Four spindles in each robotic hand, 8,000 a year, turn a gearmotor's rotation into the pull that closes a finger, greased and indoors. Along the axis from the motor's mounting face, the motor's 2 mm shaft, with a flat 0.7 mm off centre, ends at 3.8 mm; a thrust washer, on a 0.3 mm shim in the recess of the motor's face, ends at 1.1 mm; a thrust ball bearing, 5 mm bore and 10 mm outside, fills 3 to 7 mm against a housing shoulder; and a 12 mm long bronze nut, threaded M4 × 0.7, travels in a 7 mm bore between 7.5 and 38.4 mm. The motor gives 24 mN·m rated and 44 mN·m at its peak and its shaft must take no thrust, while the nut pulls away from the motor with up to 750 N and must stay put with the motor off.

With an M4 × 0.7 thread the lead angle is 3.6°, far below the friction angle of greased steel on bronze, so the nut cannot drive the spindle back. The thread's core, 7.75 mm², sees 750 / 7.75 = 97 MPa. I turn it from 303 stainless, which cuts cleanly and does not rust, with a tailstock because the thread is long and thin.

The pull must end in the bearing. An 8 mm collar, from 1.15 to 3 mm, bears on its lower washer, and a 4.98 mm journal slips into its bore. The collar's other face meets the thrust washer when a knock pushes the nut back.

The motor's shaft enters a D-shaped socket, 3 mm deep and 0.05 mm wider than the shaft, where it floats and passes only torque. A slot beyond both ends of the socket's flat lets a small cutter run out. The thread stops at 37.5 mm, inside the bore.

The part in CadQuery (millimetres):

```python
"""Lead screw."""

import math

import cadquery as cq

SHAFT_D = 2
SHAFT_FLAT = 0.7
SOCKET_L, SOCKET_PLAY, SOCKET_RELIEF = 3, 0.05, (2.6, 1.1)  # the shaft floats in a milled socket, so no thrust reaches the gearbox
DRIVE_FOOT = 7
GUIDE_L = 31.5
BEARING = (5, 10, 4)
JOURNAL_D = 4.98
JOURNAL_L = 2.6
SCREW_D = 4
SCREW_END = 1
COLLAR_D = 8
THRUST_WASHER = (2.1, 6.8, 0.8)  # in the motor's recess, under the screw's collar: it takes a knock on the back of a finger
SHIM, END_PLAY = (3, 6, 0.3), 0.05  # DIN 988; each screw is gauged, and takes 0.1 to 0.55 of shim for 0.03 to 0.08 of end play
COUPLING_Z = round(SHIM[2] + THRUST_WASHER[2] + END_PLAY, 2)
LEAD_IN = 0.3


def shaft_socket():
    """Takes the gearmotor's 2 mm shaft by its flat; the cutter runs out past both ends of the flat."""
    flat = SHAFT_FLAT + SOCKET_PLAY / 2
    radius = (SHAFT_D + SOCKET_PLAY) / 2
    half_chord = math.sqrt(radius**2 - flat**2)
    lead_in = cq.Solid.makeCone(SHAFT_D / 2 + LEAD_IN, LEAD_IN, SHAFT_D / 2, pnt=cq.Vector(0, 0, COUPLING_Z))
    return (
        cq.Workplane("XY", origin=(0, 0, COUPLING_Z))
        .moveTo(-half_chord, flat)
        .threePointArc((0, -radius), (half_chord, flat))
        .close()
        .extrude(SOCKET_L)
        .moveTo(0, flat - SOCKET_RELIEF[1] / 2)
        .slot2D(*SOCKET_RELIEF)
        .extrude(SOCKET_L)
        .union(cq.Workplane(obj=lead_in))
    )


def screw_profile(guide):
    """Diameter and z, from the tip to the collar."""
    seat, top = DRIVE_FOOT - BEARING[2], DRIVE_FOOT + guide - SCREW_END
    return [(SCREW_D - 1, top), (SCREW_D, top - 0.5), (SCREW_D, seat + JOURNAL_L + 0.5), (JOURNAL_D, seat + JOURNAL_L), (JOURNAL_D, seat), (COLLAR_D, seat), (COLLAR_D, COUPLING_Z)]


def turned(profile):
    points = [(0, profile[0][1]), *[(d / 2, z) for d, z in profile], (0, profile[-1][1])]
    return cq.Workplane("XZ").polyline(points).close().revolve(360, (0, 0, 0), (0, 1, 0))


guide = GUIDE_L

result = turned(screw_profile(guide)).cut(shaft_socket())
```
